Cover for a slim servo drive, slid on from the front. Millimetres: x from left, y from front, z up.

- Heat sink: behind y 88–96 for x over 32; rear plate from y 147.4. Barbs 0.8 high: right, y 90, z 84.5; left, y 148, z 35 and 132.
- Power board: x 13.4–15, z 3.6–163.4.
- Front sockets (x, z): D-sub 17.7, 109, posts 47.04 apart; encoder 17.35, 71.8, 13.3 x 8; power 19.2, 34.5, 8.4 x 58.5, with a rib 2 x 27 midway on its left and lugs 1.6 x 5 on its right at z 13 and 54.5; 3 mm lamp 9, 52.
- Display 31 x 10 at 22.5, 155.5; 3.5 mm keys at x 12, 19, 26, 33, z 145.5. Display board's M2 standoffs: x 6.2 and 38.8, z 145.5, ending at y 6.5.
- Hinged window, 45 wide, z 140–167: axis y 7, z 164, eyes 3.4, opens 130°.
- IP20, air flow without a fan, live parts inside.
- Room 60 x 185. 20,000 a year.

A deep box with many openings at this volume is a moulding; PC-ABS V0 is tough at the latches and self-extinguishing.

One long core forms the inside from the rear. Its draft is only 0.55°, yet over the depth that thickens the side walls from 1.6 mm to about 3. The front is 2.2 mm. Four slides make vents, grooves and latch eyes.

The shell is 50 mm wide, 45 at the nose. Rails guide the power board's edges. Two bosses behind the recessed display panel meet the standoffs. A key press pushes the board away from them, so M2 screws through the panel hold it and carry the press into the shell.

Vents are 2 x 13 mm slots in top, bottom and left side: air rises through, fingers stay out. The window turns on 3.2 mm pins whose collars press on its ears. Carried up to the top at full width, the core would come within about 0.2 mm of the right ear's pocket, too thin to fill in the mould or to back the pin. So it is held to x 42 there, as far back as y 13 and above z 159, which leaves 1.2 mm.

The right latch is a tongue 11.2 mm wide between two slits, about 8.5 mm long. That is stiff, so its snap must be tested. The right side also has a stepped band and five shallow grooves.

The part in build123d (millimetres):

```python
"""Shell."""

from functools import cache
from math import radians, tan
from build123d import *

M2_CLEAR = 2.4
BOARD_T = 1.6
DRIVE_W, NOSE_W, NOSE_R, DRIVE_H, DRIVE_D = 50, 45, 1.5, 167, 151
WALL, REAR_WALL, SHELL_DRAFT, INSIDE_R = 2.2, 1.6, 0.55, 1.2
PANEL = [(0, 0), (34, 0), (34, 78.5), (25, 85), (25, 140), (0, 140)]  # raised socket panel (x, z)
PANEL_H = 1
KINK = [(0, 14.5), (26, 11), (55, 13), (DRIVE_H, 0)]  # (z, set-back) of band and grooves
BAND = [(45, 7), (46.6, 10.4), (46.2, 10.9), (47, 11.4), (48.2, 14.4), (47.8, 14.9), (48.6, 15.4), (50, 20.5)]  # (x, y)
GROOVES, GROOVE_Y, GROOVE_PITCH, GROOVE_W, GROOVE_DEPTH, GROOVE_TOP = 5, 32.3, 9.6, 4, 0.6, 157
EDGE = [(87.5, 0), (87.5, 13), (95, 20), (95, 61), (92.5, 69), (92.5, 151), (87.5, 156), (87.5, DRIVE_H)]  # rear edge of the right side (y, z)
LATCH_Z, LATCH_W, LATCH_ROOT, LATCH_SLIT, LATCH_EYE = 84.5, 11.2, 84, 1.5, (88.3, 90.8, 8)
REAR_LATCH_Z = (35, 132)
REAR_LATCH_EYE = (146.8, 149.2, 8)
VENT_W, VENT_L, VENT_ROWS, VENT_X = 2, 13, range(18, 140, 19), range(7, 40, 7)
SIDE_VENT_Y, SIDE_VENT_Z = range(40, 136, 6), (18, 149)
WINDOW_Z = 140
WINDOW_T = 1.5
WINDOW_DEPTH = 3.4
WINDOW_PLAY = 0.25
HINGE_Y = 7
HINGE_Z = 164
EAR_R = 3
PIN_D = 3.2
PIN_L = 1.7
RUB_D, RUB_H = 5, 0.6  # a collar on each pin spreads the window's ears by 0.3
DISPLAY_AT, DISPLAY = (22.5, 155.5), (31, 10, 6.5)  # five digits
KEY_X, KEY_Z, KEY_HOLE = (12, 19, 26, 33), 145.5, 4.9
STANDOFF_X = (6.2, 38.8)
STANDOFF = (4.35, 4)
STANDOFF_BOSS_D = 5
SOCKET_X = 17.7
DSUB_Z = 109
DSUB_POSTS = 47.04
CN2_Z = 71.8
HEADER_Z = 34.5
HEADER = (8.4, 12, 58.5)
HEADER_LUGS, HEADER_RIB, LAMP_AT = (-21.5, 20), (27, 2), (9, 52)
SINK_X = 32
PLATE_Y = 147.4
POWER_X = 15
DISPLAY_Y = 10.5
BASE = (Align.CENTER, Align.CENTER, Align.MIN)


def along(table, at):
    """The value of a table of (place, value) pairs at a place."""
    for (a, u), (b, v) in zip(table, table[1:]):
        if at <= b:
            return u + (v - u) * (at - a) / (b - a)
    return table[-1][1]


def outline(points, plane=Plane.XY, radius=0):
    area = sum(a[0] * b[1] - b[0] * a[1] for a, b in zip(points, [*points[1:], points[0]]))
    with BuildSketch(plane) as sketch:
        Polygon(*(points if area > 0 else points[::-1]), align=None)
        if radius:
            fillet(sketch.vertices(), radius)
    return sketch.sketch


def panel(u0, u1, v0, v1, plane=Plane.XY, radius=0):
    return outline([(u0, v0), (u1, v0), (u1, v1), (u0, v1)], plane, radius)


def brick(x0, x1, y0, y1, z0, z1):
    with BuildPart() as part:
        extrude(panel(x0, x1, y0, y1, Plane.XY.offset(z0)), z1 - z0)
    return part.part


def across(y):
    """The (x, z) plane of the drive at y, facing the front."""
    return Plane.XZ.offset(-y)


def side(x):
    """The (y, z) plane of the drive at x, facing right."""
    return Plane.YZ.offset(x)


def kinked(points):
    """A section (x, y), carried up the drive along the kinked line of its side."""
    with BuildPart() as part:
        for (z0, s0), (z1, s1) in zip(KINK, KINK[1:]):
            way = Vector(0, s1 - s0, z1 - z0)
            extrude(outline([(x, y + s0) for x, y in points], Plane.XY.offset(z0)), way.length, dir=way.normalized())
    return part.part


def inner_x(y):
    """The inside of the left wall, which thickens toward the front by its draft."""
    return REAR_WALL + (DRIVE_D - y) * tan(radians(SHELL_DRAFT))


RECESS_Y = WINDOW_DEPTH + WINDOW_PLAY
RAIL_L, RAIL_H = (34, 46), 2.2
BAND_INSIDE = [(36, 6.1), (41.4, 6.1), (DRIVE_W - REAR_WALL, 23)]  # (x, y)
BAND_STOP = (HINGE_Y + 6, HINGE_Z - 5)  # (y, z): before and above it, the room inside the band gives way to the window's right ear


def nose_room(front):
    """The core over the nose's width, from the rear to y = front. It steps back behind the window, and is rounded wherever two walls meet."""
    with BuildPart() as part:
        extrude(panel(REAR_WALL, NOSE_W - REAR_WALL, REAR_WALL, DRIVE_H - REAR_WALL, across(DRIVE_D)), DRIVE_D - front, taper=SHELL_DRAFT)
        extrude(outline([(0, WINDOW_Z - WALL - 0.3), (RECESS_Y + WALL, WINDOW_Z - WALL - 0.1), (RECESS_Y + WALL, DRIVE_H), (0, DRIVE_H)], side(0)), DRIVE_W, mode=Mode.SUBTRACT)
        step = part.edges().filter_by(Axis.X).sort_by_distance((NOSE_W / 2, RECESS_Y + WALL, WINDOW_Z - WALL))[0]
        fillet(part.edges().filter_by_position(Axis.Y, 0, DRIVE_D - 1) - [step], INSIDE_R)
    return part.part


@cache
def shell_room():
    """All that the core forms inside the shell."""
    with BuildPart() as behind_panel:
        extrude(outline([(x - 0.7, z) for x, z in PANEL], across(WALL + INSIDE_R)), PANEL_H + INSIDE_R)
        add(nose_room(WALL - PANEL_H), mode=Mode.INTERSECT)
    with BuildPart() as part:
        extrude(panel(REAR_WALL, DRIVE_W - REAR_WALL, REAR_WALL, DRIVE_H - REAR_WALL, across(DRIVE_D)), DRIVE_D - WALL, taper=SHELL_DRAFT)
        add(kinked([(BAND_INSIDE[0][0], 170), *BAND_INSIDE, (55, 40), (55, 170)]), mode=Mode.INTERSECT)
        ends = part.faces().filter_by(lambda face: abs(face.normal_at().Z) > 0.99)
        fillet(ends.edges().filter_by(lambda edge: edge.center().X > BAND_INSIDE[0][0] + 1 and edge.center().Y < DRIVE_D - 1), INSIDE_R)
        # beside the right ear's pocket only the nose's core is left, which keeps a wall of 1.2 behind the pin
        y, z = BAND_STOP
        extrude(outline([(0, z - 0.2), (y, z), (y, DRIVE_H), (0, DRIVE_H)], side(0)), DRIVE_W, mode=Mode.SUBTRACT)
        add(nose_room(WALL))
        add(behind_panel.part)
        # rails that guide the power board
        for length, z, way in ((RAIL_L[0], 0, 1), (RAIL_L[1], DRIVE_H, -1)):
            for x in (POWER_X - BOARD_T - 1.7, POWER_X + 0.1):
                z0, z1 = sorted((z, z + way * (inner_x(0) + RAIL_H)))
                extrude(panel(x, x + 1.6, z0, z1, across(0)), -length, taper=SHELL_DRAFT, mode=Mode.SUBTRACT)
        # two bosses, to which the display board is screwed
        with Locations(*[Pos(x, DISPLAY_Y - STANDOFF[1], KEY_Z) * Rot(90, 0, 0) for x in STANDOFF_X]):
            Cone(STANDOFF_BOSS_D / 2, STANDOFF_BOSS_D / 2 + 0.1, WALL, align=BASE, mode=Mode.SUBTRACT)
    return part.part


def socket_openings():
    x0 = POWER_X - 0.3
    with BuildSketch(across(WALL)) as sketch:
        with Locations((SOCKET_X, DSUB_Z)):
            RectangleRounded(10.6, 42, 1.5)
            SlotCenterToCenter(DSUB_POSTS, 7.4, rotation=90)
        with Locations((SOCKET_X + 0.7, CN2_Z)):
            Rectangle(16.8, 9.8)
            Rectangle(22.4, 5.2)
        with Locations((x0 + (HEADER[0] + 0.6) / 2, HEADER_Z)):
            Rectangle(HEADER[0] + 0.6, HEADER[2] + 0.6)
            with Locations((-2, 0)):
                Rectangle(HEADER[0] + 0.6, HEADER_RIB[0] + 0.6)
            with Locations(*[(1.6, z) for z in HEADER_LUGS]):
                Rectangle(HEADER[0] + 0.6, 5.6)
        with Locations(LAMP_AT):
            Circle(1.7)
    return sketch.sketch


def end_vents(z):
    with BuildSketch(Plane.XY.offset(z)) as sketch:
        for y in VENT_ROWS:
            for x in VENT_X:
                on_rail = abs(x - POWER_X) < 4 and y - VENT_L / 2 < max(RAIL_L)
                if not on_rail and (x < SINK_X - 3 or y + VENT_L / 2 < EDGE[0][0] - 3):
                    with Locations((x, y)):
                        Rectangle(VENT_W, VENT_L)
    return sketch.sketch


eye0, eye1, eye_w = LATCH_EYE
with BuildPart() as part:
    add(brick(0, NOSE_W, 0, DRIVE_D, 0, DRIVE_H))
    fillet(part.edges().filter_by(Axis.Z).group_by(Axis.Y)[0].sort_by(Axis.X)[-1], NOSE_R)
    extrude(outline(PANEL, across(0)), PANEL_H)
    # the stepped band and five grooves of the right side
    add(kinked([(NOSE_W - 1, BAND[0][1]), *BAND, (DRIVE_W, 110), (NOSE_W - 1, 110)]))
    with BuildSketch(side(DRIVE_W)):
        for k in range(GROOVES):
            line = [(GROOVE_Y + k * GROOVE_PITCH + along(KINK, z), z) for z in (*[z for z, _ in KINK[:-1]], GROOVE_TOP)]
            add(outline([(y + GROOVE_W / 2, z) for y, z in line] + [(y - GROOVE_W / 2, z) for y, z in line[::-1]]))
            with Locations(line[-1]):
                Circle(GROOVE_W / 2)
    extrude(amount=-GROOVE_DEPTH, mode=Mode.SUBTRACT)
    # room for the heat sink and its rear plate
    extrude(outline([*EDGE, (160, DRIVE_H), (160, 0)], side(SINK_X - 0.3)), DRIVE_W, mode=Mode.SUBTRACT)
    add(brick(REAR_WALL, DRIVE_W, PLATE_Y - 0.3, DRIVE_D, 0, DRIVE_H), mode=Mode.SUBTRACT)
    # recess, ear pockets and hinge pins of the window
    extrude(outline([(-PANEL_H, WINDOW_Z - 0.35), (RECESS_Y, WINDOW_Z - 0.2), (RECESS_Y, DRIVE_H), (-PANEL_H, DRIVE_H)], side(0)), DRIVE_W, mode=Mode.SUBTRACT)
    back, floor = HINGE_Y + EAR_R + WINDOW_PLAY, HINGE_Z - EAR_R - 0.6
    pocket = [(0, floor), (back, floor), (back, HINGE_Z - 1.2), (back + 3.5, DRIVE_H), (0, DRIVE_H)]  # slants for the open window's cheek
    for x, way in ((WINDOW_T + WINDOW_PLAY, -1), (NOSE_W - WINDOW_T - WINDOW_PLAY, 1)):
        extrude(outline(pocket, side(x)), 7 * way, mode=Mode.SUBTRACT)
        with Locations(Pos(x, HINGE_Y, HINGE_Z) * Rot(0, 90 * way, 0)):
            Cylinder(RUB_D / 2, RUB_H, align=BASE)
            Cylinder(PIN_D / 2, PIN_L - 0.3, align=BASE)
            with Locations((0, 0, PIN_L - 0.3)):
                Cone(PIN_D / 2, PIN_D / 2 - 0.3, 0.3, align=BASE)
    add(shell_room(), mode=Mode.SUBTRACT)
    extrude(socket_openings(), WALL + PANEL_H, mode=Mode.SUBTRACT)
    # openings for display and keys
    with BuildSketch(across(RECESS_Y + WALL)):
        with Locations(DISPLAY_AT):
            Rectangle(DISPLAY[0] + 0.8, DISPLAY[1] + 0.8)
        with Locations(*[(x, KEY_Z) for x in KEY_X]):
            Circle(KEY_HOLE / 2)
    extrude(amount=WALL, mode=Mode.SUBTRACT)
    with Locations(*[Pos(x, RECESS_Y, KEY_Z) * Rot(-90, 0, 0) for x in STANDOFF_X]):
        Cylinder(M2_CLEAR / 2, DISPLAY_Y - RECESS_Y, align=BASE, mode=Mode.SUBTRACT)
    # side latch: a tongue between two slits, with an eye
    with BuildSketch(side(DRIVE_W)):
        with Locations(*[(LATCH_ROOT + 10, LATCH_Z + way * (LATCH_W + LATCH_SLIT) / 2) for way in (-1, 1)]):
            SlotOverall(20, LATCH_SLIT)
        add(panel(eye0, eye1, LATCH_Z - eye_w / 2, LATCH_Z + eye_w / 2))
    extrude(amount=-3, mode=Mode.SUBTRACT)
    # vents and the left wall's two latch eyes
    extrude(end_vents(0), 3, mode=Mode.SUBTRACT)
    extrude(end_vents(DRIVE_H), -3, mode=Mode.SUBTRACT)
    with BuildSketch(side(0)):
        with Locations(*[(y, z) for y in SIDE_VENT_Y for z in SIDE_VENT_Z]):
            Rectangle(VENT_W, VENT_L)
        for z in REAR_LATCH_Z:
            add(panel(*REAR_LATCH_EYE[:2], z - REAR_LATCH_EYE[2] / 2, z + REAR_LATCH_EYE[2] / 2))
    extrude(amount=3, mode=Mode.SUBTRACT)

result = part.part
```
